At each corner of a bell-shaped cloth lampshade, two panels meet on a curved wire rib. This part ties both panels to the rib from inside. Heights are from the centre of the bottom ring's wire.

- Rib: 3 mm wire, 224 mm high. It runs 106 mm from the shade's axis at the top, 121 mm at mid-height and 173 mm at the bottom.
- The panels pass just outside the rib and meet at 135° in plan. In plan, one panel faces 35° to one side of the rib's radius and the other 10° to the other side.
- At heights 204 to 220 mm, a 4 mm wire is welded to the rib's inner side.
- At both rings, the panels' cloth is turned round the ring's wire.
- Load: only the pull of the taut cloth.
- It shows faintly when the lamp is lit, and stays warm and dry.
- The shop cannot machine-fold cloth along a curve.
- 6,000 a year for this hand.

The panels' curved edges cannot be folded round the rib by machine, so a separate strip does that job. It is cream fabric 0.5 mm thick, cut on the bias so that it stretches to the rib's curve without creases.

The strip passes behind the rib and opens into two wings, which lie flat on the inner faces of the panels. It spans 16 mm across the corner. After the turn round the wire, this leaves about 5 to 7 mm on each panel for glue. The wings follow the two different angles, so the part is handed.

It runs from 12 mm to 195 mm in height. The lower end stays clear of the cloth turned round the bottom ring. The upper end stops 9 mm below the welded joint, so nothing has to be notched.

The part in FreeCAD (millimetres):

```python
"""Right binding. The seam allowance of two panels. It passes round the back of their rib, and a wing laps on to each.
It is a bias strip, since a panel's own curved edge cannot be folded"""

from math import atan, atan2, cos, degrees, hypot, radians, sin, sqrt
import FreeCAD as App
import Part
from FreeCAD import Vector

SHADE_H = 224
SHADE_LOW, SHADE_WAIST, SHADE_TOP = 142, 99, 87
SHADE_CUT = 0.7  # a wide panel's share of the shade's width
RIM_H = 10
CLOTH = 0.5
WIRE = 3
WIRE_BEND_R = 4.5
BINDING_W, BINDING_Z, BINDING_H = 16, 12, 183
RIB_TURN, RIB_OUT = degrees(atan(SHADE_CUT)), hypot(1, SHADE_CUT)
WIDE = (1, SHADE_CUT)  # a panel's distance and half width, in half widths of the shade
NARROW = ((1 + SHADE_CUT) / sqrt(2), (1 - SHADE_CUT) / sqrt(2))


def arc(x, z, r, start, end):
    """An arc in the XZ plane about (x, z), between two angles. A negative radius puts it on the far side."""
    points = [Vector(x + r * cos(a), 0, z + r * sin(a)) for a in (start, (start + end) / 2, end)]
    return Part.Arc(*points).toShape()


def flare(k, off=0):
    """The shade's profile (out, up) from the top ring down: k times a wide panel's, and off outside the wires' centres."""
    top, waist, low = k * SHADE_TOP, k * SHADE_WAIST, k * SHADE_LOW
    drop = SHADE_H / 2 - RIM_H  # the height of each of the two arcs

    # the upper arc's radius, from its upright start
    lean = 2 * atan((waist - top) / drop)
    upper_r = hypot(waist - top, drop) / (2 * sin(lean / 2))

    # the lower arc's radius and centre, from its slope at the waist
    lower_r = hypot(low - waist, drop) / (2 * sin(atan((low - waist) / drop) - lean))
    lower_x, lower_z = waist + lower_r * cos(lean), SHADE_H / 2 + lower_r * sin(lean)

    # the bend between the lower arc and the upright foot
    bend_x = low - WIRE_BEND_R
    bend_z = lower_z - sqrt((lower_r + WIRE_BEND_R) ** 2 - (lower_x - bend_x) ** 2)
    bend = atan2(lower_z - bend_z, lower_x - bend_x)
    bend_r = WIRE_BEND_R + off

    return Part.Wire([
        Part.makeLine(Vector(top + off, 0, SHADE_H), Vector(top + off, 0, SHADE_H - RIM_H)),
        arc(top + upper_r, SHADE_H - RIM_H, off - upper_r, 0, lean),
        arc(lower_x, lower_z, off - lower_r, lean, bend),
        arc(bend_x, bend_z, bend_r, bend, 0),
        Part.makeLine(Vector(low + off, 0, bend_z), Vector(low + off, 0, 0)),
    ])


def inside(k, off):
    """All that lies between that profile and the axis, as deep as the shade."""
    back = Part.makePolygon([
        Vector(k * SHADE_LOW + off, 0, 0),
        Vector(0, 0, 0),
        Vector(0, 0, SHADE_H),
        Vector(k * SHADE_TOP + off, 0, SHADE_H),
    ])
    face = Part.Face(Part.Wire(flare(k, off).Edges + back.Edges))
    return face.translated(Vector(0, -SHADE_LOW, 0)).extrude(Vector(0, 2 * SHADE_LOW, 0))


def shade_corner(hand, off):
    """The shade's body behind one rib, which lies toward +x."""
    wide = inside(WIDE[0], off).rotated(Vector(0, 0, 0), Vector(0, 0, 1), -hand * RIB_TURN)
    narrow = inside(NARROW[0], off).rotated(Vector(0, 0, 0), Vector(0, 0, 1), hand * (45 - RIB_TURN))
    return wide.common(narrow)


def rib_ridge(hand, d):
    """A wire of this size along a rib, and the wedge that spreads from it into the corner."""
    turn = radians(hand * (45 / 2 - RIB_TURN))
    side = sqrt(3) * WIRE
    tip = Vector(RIB_OUT * SHADE_TOP, 0, SHADE_H)
    left, right = [
        tip + Vector(side * cos(a), side * sin(a), 0) for a in (turn + radians(30), turn - radians(30))
    ]
    wedge = Part.Face(Part.makePolygon([tip, right, left, tip]))
    section = wedge.makeOffset2D(d / 2).Wires[0]
    return flare(RIB_OUT).makePipeShell([section], True, False, 1)


hand = 1

binding = (
    Part.makeBox(SHADE_LOW, BINDING_W, BINDING_H, Vector(SHADE_LOW / 2, -BINDING_W / 2, BINDING_Z))
    .common(shade_corner(hand, WIRE / 2))
    .cut(shade_corner(hand, WIRE / 2 - CLOTH).cut(rib_ridge(hand, WIRE + 2 * CLOTH)))
    .cut(rib_ridge(hand, WIRE))
    .removeSplitter()
)

result = binding
Part.show(result)
```
